- Shades a robot's mast camera from high sun, and sheds rain ahead of its window.
- The camera body is 100 mm wide and 60 mm high, with a flat top. Datum: two M4 threads in that top, 16 mm either side of the middle. They go right through its 5 mm wall into the sealed camera.
- The camera's front face is 61 mm ahead of the datum. A window bezel stands 5 mm further out, and the lens is 32 mm below the top.
- Two arms, 5 mm thick, carry the camera and lie flat on its sides. Their tops are 18 mm below the camera's top, and reach from 32 mm behind the datum to 8 mm ahead of it.
- The view must stay clear to 45° above the lens's axis.
- The camera tilts from −45° to +90° and shakes as the robot drives.
- It will be knocked by branches and door frames, and should be quick to replace.
- One per robot, 40 a year.

The hood is a shallow channel of 2 mm 5052 sheet, cut by laser and folded twice. If a door frame bends it, two screws free it.

The inside is 100.8 mm wide, so it drops over the 100 mm camera with 0.4 mm at each side. The sides come down 16 mm, which leaves 2 mm above the camera's arms. They stiffen the overhanging edge and keep the hood square on its two screws.

The sheet starts 8 mm behind the screws and runs 84 mm ahead of them. Its front edge is then 23 mm beyond the camera's face and 18 mm beyond the bezel, so drips fall clear of the window while the camera is level or looks down. Once it looks more than about 21° up, rain reaches the glass. Seen from the middle of the window the edge is about 60° up, outside the 45° that must stay clear. An edge 10 mm further back would be 75° up, and north of about 38° latitude the sun never stands that high. The price is that lower sun still reaches the glass. With the camera level that is any sun straight ahead below 60°, and north of about 53° latitude it never stands higher, so there the hood shades the middle of the window only when the camera looks down or the sun stands well to one side.

The screw holes are 4.8 mm, which gives the folded piece room to settle on its M4 threads. The screws are M4 × 6 button heads with thread lock, new ones for each hood. They end 1 mm short of the camera's inside, and the thread lock holds them against the shaking and keeps rain out of the threads.

CAD program (OpenSCAD, mm):

```openscad
// Sun hood. x points the way the camera looks, and z up. The origin is midway between the screws, 10 ahead of them and 30 below the camera's top.

$fn = 96;
eps = 0.01;

CLEAR = 4.5;  // M4
SLIDE_IN = 0.4;  // between the camera and the hood, at each side

CAMERA = [50, 100, 60];
SUN_HOOD_SCREWS = [[-10, -16], [-10, 16]];

thickness = 2;
radius = 3;  // inside the bends
y = CAMERA[1] / 2 + SLIDE_IN;
top = CAMERA[2] / 2;
low = top - 16;
back = -18;
front = CAMERA[0] + 24;

// The space under a face of the sheet, r being that face's radius at the bends.
module under(r, low) {
    half = y - radius + r;
    hull() {
        for (side = [-1, 1])
            translate([side * (y - radius), top - radius])
                circle(r);
        translate([-half, low])
            square([2 * half, 1]);
    }
}

module folded() {
    translate([back, 0, 0])
        rotate([90, 0, 90])
            linear_extrude(front - back)
                difference() {
                    under(radius + thickness, low);
                    under(radius, low - eps);
                }
}

difference() {
    folded();
    for (p = SUN_HOOD_SCREWS)
        translate([p[0], p[1], top - eps])
            cylinder(d = CLEAR + 0.3, h = thickness + 2 * eps);
}
```
